- Swings 40° on a pivot and carries a belt tensioner's pulley. Datum: pivot axis, engine pad (z = 0), and the line to the pulley (0°, anticlockwise positive).
- Pulley: bearing 17 x 40 x 12, 56 mm out, rear face z = 69; M10 bolt; 900 N at z = 75.
- Bushing: 27 mm outside, inside the arm from z = 13.5 to 42.5. Its ear (23° wide, to radius 20.5, z = 10 to 11.5, at 97.5°) must turn with the arm.
- Wave spring: 33 mm outside, between the bushing's flange and the arm, z = 11.5 to 13.5; pushes the arm forward with 100 N.
- Thrust washer: 61 mm, on z = 43; two 3 mm pegs at radius 20.5.
- Front plate: 61.5 mm, fixed to the pivot; lies on the washer, z = 44.5 to 47, and holds the arm on.
- Spring: 7 mm wire, top at z = 40; hook of 10.5 mm inside radius, centred 19 mm out at -38°; 35 mm leg; 36.5 N m.
- Damper shoe: rubs at radius 26.5, z = 6.7 to 16.
- Seal: rubs at radius 41, z = 42.
- Base's stop faces: radius 43 to 48, up to z = 44; at 54° and 35° at the ends of travel.
- Base's outrigger, which carries another pulley: outside radius 43, up to z = 50; from 85° to 144.5° at the first end of travel (free-arm stop), from 125° to 184.5° at the other (load stop).
- 100,000 a year; road spray.

So many features on one light part call for a die casting, in aluminium A380. The hub's bore and the pulley's boss are then machined in one set-up, which keeps pulley and pivot parallel.

- The boss has a 16.97 mm seat and an 18 mm thread. At its shoulder it carries 900 N × 6 mm, 13 MPa.
- The neck is pocketed on both sides of a 4 mm middle rib.
- A skirt of 27 mm radius reaches down to the shoe. It is 4.5 mm thick and tied to the hub by five ribs. Two of these also trap the bushing's ear.
- A rib inside the spring's hook and a post outside its leg take the torque as a couple. The post's prong reaches lower, to catch the leg while the spring is wound.
- One finger, from 35° to 54°, meets a stop face at each end of the travel.
- The front recess holds the thrust washer, with holes for its pegs.

CAD program (build123d, mm):

```python
"""Arm. x points from the pivot to the pulley."""

from math import cos, radians, sin, tan
from build123d import *

ARM_LENGTH, ARM_ANGLE = 56, 227
BELT_Z = 75
DRAFT, CORE_DRAFT, WALL, ROOT_R = 1.5, 2, 3.5, 0.8  # of the die castings
BEARING_BORE = 17
BEARING_W = 12
SEAT_D, BOSS_D, BOSS_CORE_D = BEARING_BORE - 0.03, 24, 15
THREAD_D = 10
THREAD_LENGTH = 18
SHOULDER_Z = BELT_Z - BEARING_W / 2
BOSS_TOP = SHOULDER_Z + BEARING_W - 0.5  # short of the ring, so that the bolt clamps it
CUP_R = 42.2
OUTRIGGER_R = 43
OUTRIGGER_FROM = -48
CUP_BORE_R = 38.7
LEDGE_Z = 6
SOCKET_D = 15
SOCKET_TOP = 10
END_R = 14.5  # round end of outrigger and arm
ARM_R, RIM_Z, ARM_PARTING, FLANGE_Z, DECK_Z = 42.2, 42, 44.5, 48.5, 57
RING_R, RECESS_R, SHOULDER_R, SHOULDER_GAP, HEEL_ANGLE = 34, 31.8, 46, 0.4, -61
RAMP_FROM, RAMP_TO, POCKET_FROM = 2, 21, 25
LUG_R, LUG_FROM, LUG_TO, LUG_H = 47.5, 204, 212.5, 1.5
ROOF_Z, RECESS_Z, POCKET_Z = 40, 43, ARM_PARTING + WALL
HUB_R, RIB_T, RIBS, KNEE_R = 17, 4, 5, 53.5
SKIRT_R, SKIRT_T, SKIRT_Z, SKIRT_FROM, SKIRT_ARC = 27, 4.5, LEDGE_Z + 0.7, 5, 150
FINGER_FROM = 35
FINGER_ARC = 19
FINGER_R = 50.5
STOP_H = 5.5
STOP_TOP = ARM_PARTING - 0.5
LIFT_Z = STOP_H + 0.5  # held so far out to be wound, the arm clears the free-arm stop and the outrigger
BUSH_D = 27
BUSH_FLANGE_T = 1.5
WAVE_H = 2
PEG_D = 3
PEG_H = 1.5
PEG_R = 20.5
WAVE_Z = SOCKET_TOP + BUSH_FLANGE_T
HUB_Z = WAVE_Z + WAVE_H
PEG_ANGLE = SKIRT_FROM + SKIRT_ARC / 2
WIRE_D = 7
COIL_R = 33
COILS = 3.6
HOOK_R = 14
HOOK_BEND = 70
REAR_HOOK = 45
FRONT_HOOK = REAR_HOOK - 360 * COILS - ARM_ANGLE
PITCH = (ROOF_Z - LEDGE_Z - WIRE_D) / COILS
POST_W, POST_H, PRONG_W, COIL_ROOM = 18, WIRE_D - 0.5, 10, 1.3  # the front leg's post; the coil closes by 1 on the load stop


def polar(r, angle):
    return Vector(r * cos(radians(angle)), r * sin(radians(angle)))


def lean(height, angle=DRAFT):
    return height * tan(radians(angle))


def section(points, rounds=()):
    """A half section through (r, z) points; rounds pairs a radius with the numbers of its corners."""
    with BuildSketch() as sketch:
        with BuildLine():
            Polyline(points, close=True)
        make_face()
        for radius, corners in rounds:
            fillet(nearest(sketch, [points[k] for k in corners]), radius)
    return Plane.XZ * sketch.sketch


def nearest(builder, points):
    return [builder.vertices().sort_by_distance(p)[0] for p in points]


def level(builder, z):
    """The edges that lie at this height."""
    return builder.edges().filter_by(lambda e: all(abs((e @ t).Z - z) < 0.01 for t in (0, 0.5, 1)))


def tangent(point, centre, radius, side):
    """Where a line from the point touches the circle; side is 1 for anticlockwise of it, seen from the centre."""
    way = point - centre
    along = radius / way.length
    return centre + (way * along + Vector(-way.Y, way.X) * side * (1 - along**2) ** 0.5) * along


def nose(right, left, centre, radius):
    """Edges from the right point round a circle to the left one."""
    a, b = tangent(right, centre, radius, 1), tangent(left, centre, radius, -1)
    with BuildLine() as line:
        Line(right, a)
        ThreePointArc(a, centre + centre.normalized() * radius, b)
        Line(b, left)
    return line.edges()


def boss(foot):
    """Bearing boss: a column, a shoulder for the inner ring and a chamfered seat."""
    r, seat = BOSS_D / 2, SEAT_D / 2
    with BuildPart() as part:
        revolve(section([(0, foot), (r + 1.3, foot), (r + lean(SHOULDER_Z - foot), foot + 1), (r, SHOULDER_Z), (seat, SHOULDER_Z),
                         (seat, BOSS_TOP - 0.5), (seat - 0.5, BOSS_TOP), (0, BOSS_TOP)]))
    return part.part


def boss_hole(start):
    """The boss's thread, and the cored hole behind it."""
    r, core, end = THREAD_D / 2, BOSS_CORE_D / 2, BOSS_TOP - THREAD_LENGTH
    with BuildPart() as part:
        revolve(section([(0, start), (core + lean(end - start, CORE_DRAFT), start), (core, end - 1), (r, end),
                         (r, BOSS_TOP - 0.4), (r + 0.4, BOSS_TOP), (0, BOSS_TOP)]))
    return part.part


def sector(inner, outer, start, arc):
    """A piece of a ring, anticlockwise from the start angle."""
    with BuildSketch() as sketch:
        Circle(outer)
        Circle(inner, mode=Mode.SUBTRACT)
        Polygon((0, 0), *(polar(2 * outer, start + arc * k / 2) for k in range(3)), align=None, mode=Mode.INTERSECT)
    return sketch.sketch


def hook_seat(thickness, height, wire_at, clear_r=SOCKET_D):
    """The rib inside a hook of the spring, which bends anticlockwise from the x axis."""
    centre, inside = polar(COIL_R - HOOK_R, -HOOK_BEND), HOOK_R - WIRE_D / 2 + lean(wire_at, 1)
    with BuildPart() as part:
        with BuildSketch(Plane.XY.rotated((0, 0, HOOK_BEND))) as plan:
            SlotCenterToCenter(-2 * centre.Y, 2 * inside, rotation=90)
            split(bisect_by=Plane.YZ.offset(inside - thickness))
            split(bisect_by=Plane.XZ, keep=Keep.TOP)
            with Locations((-centre.X, 0)):
                Circle(SKIRT_R - 0.5, mode=Mode.INTERSECT)
                Circle(clear_r, mode=Mode.SUBTRACT)
            fillet(plan.vertices().filter_by(lambda v: abs(v.Y - centre.Y) > 0.1), 0.8)
        extrude(amount=height, taper=1)
    return Pos(polar(centre.X, HOOK_BEND)) * part.part


def behind_ramp(drop, end):
    """All that lies behind the arm's front, which climbs from the flange to the deck, as far as x = end."""
    with BuildPart() as part:
        with BuildSketch(Plane.XZ) as side:
            Polygon((-60, 0), (end + 1.5, 0), (end, DECK_Z - drop), (min(RAMP_TO, end - 1), DECK_Z - drop),
                    (RAMP_FROM, FLANGE_Z - drop), (-60, FLANGE_Z - drop), align=None)
            fillet(side.vertices().filter_by(lambda v: v.X in (RAMP_FROM, RAMP_TO)), 10)
        extrude(amount=60, both=True)
    return part.part


def lug_buttress():
    """The lug stands a little proud of the flange, and runs out into it along its back."""
    tip, back = polar(LUG_R - 0.7, LUG_FROM + 0.8), polar(LUG_R - 0.7, LUG_TO - 0.3)
    with BuildPart() as part:
        with BuildSketch(Plane.XY.offset(FLANGE_Z - 0.2)) as plan:
            Polygon(polar(RING_R - 4, LUG_FROM + 3), tip, back, tangent(back, Vector(), ARM_R - 0.7, 1), polar(RING_R - 4, LUG_TO + 25), align=None)
            fillet(nearest(plan, (tip, back)), 1.5)
        extrude(amount=LUG_H + 0.2, taper=30)
        split(bisect_by=Plane(tip + (0, 0, FLANGE_Z + LUG_H), z_dir=polar(LUG_H, LUG_TO + 100) + (0, 0, 22)), keep=Keep.BOTTOM)
    return part.part


def rim_groove():
    """Lightens the arm's rim from behind."""
    with BuildPart() as part:
        revolve(section([(RING_R + 0.7, RIM_Z), (CUP_BORE_R, RIM_Z), (CUP_BORE_R - 0.5, DECK_Z), (RING_R + 1.2, DECK_Z)]))
        add(behind_ramp(WALL, RAMP_TO - 2), mode=Mode.INTERSECT)
        walls = part.faces().filter_by(GeomType.CONE)
        fillet(walls.edges().filter_by(lambda e: (e @ 0.5).Z > RIM_Z + 0.1), ROOT_R)
    return part.part


def leg_post():
    """Stands outside the tip of the front leg. With the hook's seat it holds the leg at two points, so that the coil touches nothing there.
    Its prong reaches down inside the coil, and catches the leg while the arm is held out."""
    face = polar(COIL_R - HOOK_R, HOOK_BEND).X + HOOK_R + WIRE_D / 2 - lean(WIRE_D / 2, 1)
    inside, top, tip = COIL_R - WIRE_D / 2 - COIL_ROOM, 1 - PITCH * 0.73, -POST_H - LIFT_Z
    with BuildPart() as part:
        for width, depth in ((POST_W, POST_H), (PRONG_W, -tip)):
            with BuildSketch(Plane.XY.rotated((0, 0, -HOOK_BEND))) as plan:
                Polygon((face + 0.4, 0), (face, -7), (face, -width), (RING_R, -width), (RING_R, 0), align=None)
                Circle(RING_R, mode=Mode.INTERSECT)
                fillet(plan.vertices(), ROOT_R)
            extrude(amount=-depth, taper=1)
        chamfer(level(part, tip), 0.5)
        # Room for the next turn
        revolve(section([(inside + 0.1, top), (inside - 0.1, tip), (CUP_R, tip), (CUP_R, top)], [(WIRE_D / 2 + 1, [0])]), mode=Mode.SUBTRACT)
    return part.part


end, bore = Vector(ARM_LENGTH, 0), BUSH_D / 2
heel, knee, shoulder = polar(ARM_R, HEEL_ANGLE), polar(KNEE_R, 47), polar(SHOULDER_R, OUTRIGGER_FROM - SHOULDER_GAP - ARM_ANGLE)
lug = polar(LUG_R, LUG_FROM), polar(LUG_R, LUG_TO)
with BuildSketch() as neck:
    with BuildLine():
        add(nose(heel, knee, end, END_R))
        Polyline(knee, shoulder, (0, 0), heel)
    make_face()
    fillet(nearest(neck, [knee]), 15)
with BuildPart() as arm:
    # Cover with its neck, lug, and the shoulder that backs up the free-arm stop
    with BuildSketch(Plane.XY.offset(ARM_PARTING)) as plan:
        add(neck.sketch)
        Circle(ARM_R)
        Polygon((0, 0), polar(ARM_R - 1, LUG_FROM - 1), *lug, tangent(lug[1], Vector(), ARM_R, 1), align=None)
        fillet(nearest(plan, lug), 1.5)
        fillet(nearest(plan, [shoulder]), 1)
        fillet(nearest(plan, [p.normalized() * ARM_R for p in (shoulder, lug[0])]), 0.5)
    extrude(amount=DECK_Z + 1 - ARM_PARTING, taper=DRAFT)
    add(behind_ramp(0, 2 * ARM_LENGTH), mode=Mode.INTERSECT)
    sides = arm.faces().filter_by(lambda f: abs(f.normal_at().Z) < 0.1)
    fillet(sides.edges().filter_by(lambda e: min(v.Z for v in e.vertices()) > FLANGE_Z - 0.1), 0.6)
    add(lug_buttress())
    # Round rim that the seal runs on, front ring, and the recess for the front plate
    revolve(section([(0, ROOF_Z), (RING_R + 0.6, ROOF_Z), (RING_R + 0.7, RIM_Z), (ARM_R - 0.1, RIM_Z), (ARM_R, ARM_PARTING), (RING_R + 2.5, FLANGE_Z - 0.3),
                     (RING_R + 0.5, FLANGE_Z + 0.1), (RING_R, DECK_Z), (0, DECK_Z)], [(1.5, [6])]))
    revolve(section([(0, RECESS_Z), (RECESS_R - 0.5, RECESS_Z), (RECESS_R, DECK_Z - 0.3), (RECESS_R + 0.3, DECK_Z), (0, DECK_Z)],
                    [(0.5, [1])]), mode=Mode.SUBTRACT)
    # Pockets in the neck, on both sides of a middle rib
    with BuildSketch(Plane.XY.offset(DECK_Z)) as pockets:
        add(neck.sketch)
        offset(amount=-WALL - lean(DECK_Z - ARM_PARTING), kind=Kind.INTERSECTION)
        split(bisect_by=Plane.YZ.offset(POCKET_FROM))
        Circle(RING_R + 0.5, mode=Mode.SUBTRACT)
        Rectangle(4 * ARM_LENGTH, RIB_T, mode=Mode.SUBTRACT)
        with Locations(end):
            Circle(END_R - 1, mode=Mode.SUBTRACT)
        fillet(pockets.vertices().filter_by(lambda v: v.X < POCKET_FROM + 0.1 or abs(v.Y) < END_R), 1.5)
    extrude(amount=POCKET_Z - DECK_Z, taper=CORE_DRAFT, mode=Mode.SUBTRACT)
    fillet(level(arm, POCKET_Z), ROOT_R)
    add(rim_groove(), mode=Mode.SUBTRACT)
    # Hub, and the ribbed skirt that the damper shoe rubs on
    with BuildSketch(Plane.XY.offset(ROOF_Z)) as plan:
        Circle(HUB_R)
        add(sector(HUB_R - 1, SKIRT_R, SKIRT_FROM, SKIRT_ARC))
        with BuildSketch(mode=Mode.PRIVATE) as cells:
            add(sector(HUB_R, SKIRT_R - SKIRT_T, SKIRT_FROM + 5, SKIRT_ARC - 10))
            with PolarLocations(PEG_R, RIBS, SKIRT_FROM + 5, SKIRT_ARC - 10, endpoint=True):
                Rectangle(SKIRT_R - HUB_R, RIB_T, mode=Mode.SUBTRACT)
        add(cells.sketch, mode=Mode.SUBTRACT)
        fillet(plan.vertices().filter_by(lambda v: v.Y > 0.1), 1)
    extrude(amount=SKIRT_Z - ROOF_Z, taper=1)
    revolve(section([(0, 0), (HUB_R + 1, 0), (HUB_R + 0.2, HUB_Z), (0, HUB_Z)]), mode=Mode.SUBTRACT)
    fillet(level(arm, ROOF_Z).filter_by(lambda e: (e @ 0 - Vector(0, 0, ROOF_Z)).length < COIL_R), ROOT_R)
    # Seat and post of the front leg, deep enough to wind it while the arm is held out
    with Locations(Location((0, 0, ROOF_Z), FRONT_HOOK)):
        add(Rot(180, 0, 0) * hook_seat(5.5, WIRE_D + 1 + LIFT_Z, WIRE_D / 2))
        add(leg_post())
    # Finger that meets both stops
    with BuildSketch(Plane.XY.offset(ARM_PARTING)) as plan:
        add(sector(OUTRIGGER_R + 0.3, FINGER_R, FINGER_FROM, FINGER_ARC))
        fillet(plan.vertices(), 0.5)
    extrude(amount=STOP_TOP - STOP_H - ARM_PARTING, taper=1)
    # Bore, and seats for the washer's pegs
    revolve(section([(0, HUB_Z), (bore + 0.4, HUB_Z), (bore, HUB_Z + 0.4), (bore, RECESS_Z - 0.5), (bore + 0.5, RECESS_Z), (0, RECESS_Z)]), mode=Mode.SUBTRACT)
    with BuildSketch(Plane.XY.offset(RECESS_Z)):
        with PolarLocations(PEG_R, 2, PEG_ANGLE):
            Circle(PEG_D / 2 + 0.2)
    extrude(amount=-PEG_H - 0.2, taper=3, mode=Mode.SUBTRACT)
    with Locations(end):
        add(boss(DECK_Z))
        add(boss_hole(ARM_PARTING), mode=Mode.SUBTRACT)

result = arm.part
```
